- 200 a year, one for each robot hand.
- It is the hard skin over the thumb's inner segment, and the anchor for a rubber bellows that seals the thumb's root.
- Datum: the segment's inner hinge; y toward the thumb's back, z toward the tip. The outer hinge is at z = 48.
- Inside: a steel fork and an aluminium channel, 12.4 mm wide, from y = -4.7 to 9.4. M1.6 threads in the fork's sides at y = -1.4, z = 17.5.
- The bellows ends in a round lip with a 22.1 mm bore, centred on y = 0.4. The lip is slanted: its edge is at z = 15.3 in front and 8.9 behind. It must stay on without glue and come off for service.
- A rubber band follows the lip and should hide the screws.
- The thumb's tip bends 85° toward the front; its back edge starts at z = 52.4. Its own steel fork, also 12.4 mm wide, turns inside the sleeve's outer end, from z = 43.5 on.
- Handling knocks, some grease.

A slanted neck with a bead, a stepped cavity and an outside that changes from round to slightly squared would need a mould that opens sideways, with a long core drawn out toward the tip. At 200 a year I print it in PA12 powder instead, then tumble and paint it.

The neck is 22.6 mm across, so the 22.1 mm lip is stretched by 0.25 mm all round. A 24.2 mm bead at its end, slanted like the lip, keeps it from creeping off toward the palm, yet the lip can be pulled off over the thumb's tip by hand. A shoulder at the other end of the neck stops the rubber band.

The cavity is 12.7 mm wide, 0.3 mm more than the fork. Screws go through the neck's sides into the fork with their heads sunk deep, where the band covers them.

Toward the tip the body narrows from about 24 to 18 mm. Its front ends at z = 41 to let the tip bend, while the back runs on to z = 50 and covers the hinge.

The part in FreeCAD (millimetres):

```python
"""Thumb sleeve."""

import math
import FreeCAD as App
import Part
from FreeCAD import Vector

FORK_BACK = 9.4
SINK_D = 3.3
ROOM_FRONT, ROOM_BACK = -4.95, 11.3
SHELL_SCREW_X = 7.4
SHELL_SCREW_Y = -1.4
SHELL_SCREW_Z = -17.5
THUMB_SEGMENT = 48
SLEEVE_ROWS = [(18, 12.2, -11.6, 13.9, 2.2), (26, 11.8, -10.9, 14.1, 2.2), (40, 10.3, -8.4, 13.8, 2.4), (51, 9.2, -7.4, 13.3, 2.8)]
SHOULDER = [(17, 19.8), (-15, 24.4)]
NECK_D, NECK_Y, BEAD_D, BEAD_EDGE = 22.6, 0.4, 24.2, [(-15, 12.7), (17, 2.2), (17, 3.5), (-15, 14)]  # the lip grips the sleeve's neck, behind a bead
X, Y, Z = Vector(1, 0, 0), Vector(0, 1, 0), Vector(0, 0, 1)


def polar(r, degrees):
    return r * math.cos(math.radians(degrees)), r * math.sin(math.radians(degrees))


def outline(corners):
    """A flat face through corners (u, v), or (u, v, radius) where they are rounded."""
    points, bends = [Vector(c[0], c[1], 0) for c in corners], []
    for k, (corner, p) in enumerate(zip(corners, points)):
        a, b = (points[k - 1] - p).normalize(), (points[(k + 1) % len(points)] - p).normalize()
        r, half = corner[2] if len(corner) > 2 else 0, a.getAngle(b) / 2
        if r:
            bends.append([p + a * (r / math.tan(half)), p + (a + b).normalize() * (r / math.sin(half) - r), p + b * (r / math.tan(half))])
        else:
            bends.append([p])
    edges = []
    for bend, after in zip(bends, bends[1:] + bends[:1]):
        if len(bend) > 1:
            edges.append(Part.Arc(*bend).toShape())
        if (bend[-1] - after[0]).Length > 1e-6:
            edges.append(Part.LineSegment(bend[-1], after[0]).toShape())
    return Part.Face(Part.Wire(edges))


def rect(u0, u1, v0, v1, r=0, r_top=None):
    r_top = r if r_top is None else r_top
    return [(u0, v0, r), (u1, v0, r), (u1, v1, r_top), (u0, v1, r_top)]


def slab(axis, start, end, corners):
    """Sketches an outline across an axis (x: y, z; z: x, y) and extrudes it from start to end."""
    way, turn = {"x": (X, App.Rotation(Y, Z, X, "XYZ")), "z": (Z, App.Rotation())}[axis]
    solid = outline(corners).extrude(Z * (end - start))
    solid.Placement = App.Placement(way * start, turn)
    return solid


def sunk(at, way, depth, hole=1.7, sink=SINK_D):
    """The hole of a countersunk screw, M1.6 unless said."""
    return [Part.makeCylinder(hole / 2, depth, at, way),
            Part.makeCone(sink / 2, hole / 2, (sink - hole) / 2, at, way)]


def section(z, half, front, back, full, count=16):
    """A smooth section: fullness 2 is an ellipse, 6 nearly square."""
    mid, points = (front + back) / 2, []
    for k in range(count):
        c, s = polar(1, 360 * k / count + 90)
        r = (abs(c) ** full + abs(s) ** full) ** (-1 / full)
        points.append(Vector(half * r * c, mid + (back - mid) * r * s, z))
    curve = Part.BSplineCurve()
    curve.interpolate(Points=points, PeriodicFlag=True, Parameters=[float(k) for k in range(count + 1)])
    return Part.Wire([curve.toShape()])


def body(rows):
    """A smooth solid through rows. Its sections stand evenly along its flank."""
    wires, count = [], len(rows) + 2
    along = [0.0]
    for a, b in zip(rows, rows[1:]):
        along.append(along[-1] + math.dist(a[:2], b[:2]))
    slopes = []
    for k in range(len(rows)):
        a, b = max(k - 1, 0), min(k + 1, len(rows) - 1)
        slopes.append([(q - p) / (along[b] - along[a]) for p, q in zip(rows[a], rows[b])])
    for step in range(count + 1):
        s = along[-1] * step / count
        k = min(sum(a <= s for a in along), len(rows) - 1) - 1
        span = along[k + 1] - along[k]
        t = (s - along[k]) / span
        wires.append(section(*[p + (q - p) * t * t * (3 - 2 * t) + span * t * (1 - t) * (m * (1 - t) - n * t)
                               for p, q, m, n in zip(rows[k], rows[k + 1], slopes[k], slopes[k + 1])]))
    return Part.makeLoft(wires, True, False, False, 8)


def stepped(front, back, way, start=1.5, end=7.5):
    """All that lies beyond a shell's end, which steps from one height in front to another behind."""
    return [(-25, front), (start, front, 3), (end, back, 3.5), (28, back), (28, back + 30 * way), (-25, back + 30 * way)]


def shell_screw_bores(z, outside):
    bores = []
    for s in (-1, 1):
        bores += sunk(Vector(s * SHELL_SCREW_X, SHELL_SCREW_Y, z), X * -s, 1.6)
        bores.append(Part.makeCylinder((SINK_D + 0.1) / 2, outside - SHELL_SCREW_X, Vector(s * outside, SHELL_SCREW_Y, z), X * -s))
    return bores


sleeve = body(SLEEVE_ROWS)
sleeve = sleeve.cut(slab("x", -15, 15, SHOULDER + [(-15, 0), (17, 0)]))
for d, edge in ((NECK_D, BEAD_EDGE[:2] + SHOULDER), (BEAD_D, BEAD_EDGE)):
    sleeve = sleeve.fuse(slab("x", -15, 15, edge).common(Part.makeCylinder(d / 2, 30, Vector(0, NECK_Y, 0))))
sleeve = sleeve.removeSplitter()
sleeve = sleeve.cut(slab("x", -14, 14, stepped(THUMB_SEGMENT - 7, THUMB_SEGMENT + 2, 1)))
sleeve = sleeve.cut(slab("z", 0, THUMB_SEGMENT - 5, rect(-6.35, 6.35, ROOM_FRONT, FORK_BACK + 0.2, 2.7, 2)))
sleeve = sleeve.cut(slab("z", THUMB_SEGMENT - 11, 55, rect(-6.45, 6.45, ROOM_FRONT - 0.1, ROOM_BACK, 2.7, 3)))
for bore in shell_screw_bores(-SHELL_SCREW_Z, 13):
    sleeve = sleeve.cut(bore)

result = sleeve
Part.show(result)
```
